This part closes the left side of a furnace stand, to keep hands away from a warm pressure vessel and its live terminals, and must come off only from inside the stand. The opening lies between two posts 50 mm square that stand 700 mm apart, and reaches from a rail at 154 mm above the floor to one at 1510 mm; the panel's outer face is to be flush with the posts. The posts' facing sides have pilot holes for 4.2 mm tapping screws, 12 mm behind the outer face, at 272, 832 and 1392 mm above the floor; apart from a leaning hand there is no load, and 12 are needed a year.

A guard this large needs stiffness more than strength, and one person should be able to lift it out. I fold it from 1.2 mm 5052 aluminium, which weighs 1.02 m² x 1.2 mm x 2.68 = 3.3 kg, and paint it.

All four edges are folded in by 20 mm. These flanges stiffen the flat face, and the two long ones lie against the posts and take the screws. Each has three 4.5 mm holes, 12 mm behind the face, to match the posts. The screws are driven from inside outward, so none can be undone from outside.

The panel is 698 mm wide, which leaves 1 mm a side between the posts. The full 700 mm would leave no room for paint or for the tolerances of folding and welding, and it would jam; the screws draw the flanges to the posts. Its height of 1352 mm leaves 2 mm to the rail at top and bottom. The flanges stop 2.9 mm short of each corner, so the bends do not collide and no corner has to be welded.

The part in CadQuery (millimetres):

```python
"""Side panel. z = 0 is its outer face, and z points into the stand; y is up, and y = 0 lies 832 above the floor."""

import cadquery as cq

TAPPING_CLEAR = 4.5
STAND_D = 800
STAND_H = 1560
TUBE = 50
BAY_D = STAND_D - 2 * TUBE
BAY_TOP = STAND_H - TUBE
LOW_RAIL_Z = 104
INFILL_T = 1.2
PANEL_DEPTH = 20
PANEL_H = BAY_TOP - LOW_RAIL_Z - TUBE - 4
PANEL_SCREWS = (-560, 0, 560)


def fold(w, length, depth, t, r):
    """Sheet of thickness t, its two edges along Y folded up with the inside radius r."""
    outer = (
        cq.Workplane("XY")
        .box(w, length, depth, centered=(True, True, False))
        .edges("|Y and <Z")
        .fillet(r + t)
    )
    inner = (
        cq.Workplane("XY", origin=(0, 0, t))
        .box(w - 2 * t, length, depth, centered=(True, True, False))
        .edges("|Y and <Z")
        .fillet(r)
    )
    return outer.cut(inner)


def pan(w, h, depth, t, r=None):
    """A sheet on z = 0 with four edges folded up, and relieved corners."""
    r = r or t
    relief = r + t + 0.5
    sides = fold(w, h - 2 * relief, depth, t, r)
    ends = fold(h, w - 2 * relief, depth, t, r).rotate((0, 0, 0), (0, 0, 1), 90)
    return sides.union(ends)


width = BAY_D - 2  # 1 a side, for paint and tolerances

screw_holes = (
    cq.Workplane("YZ")
    .pushPoints([(v, 12) for v in PANEL_SCREWS])
    .circle(TAPPING_CLEAR / 2)
    .extrude(width / 2, both=True)
)

panel = pan(width, PANEL_H, PANEL_DEPTH, INFILL_T).cut(screw_holes)

result = panel
```
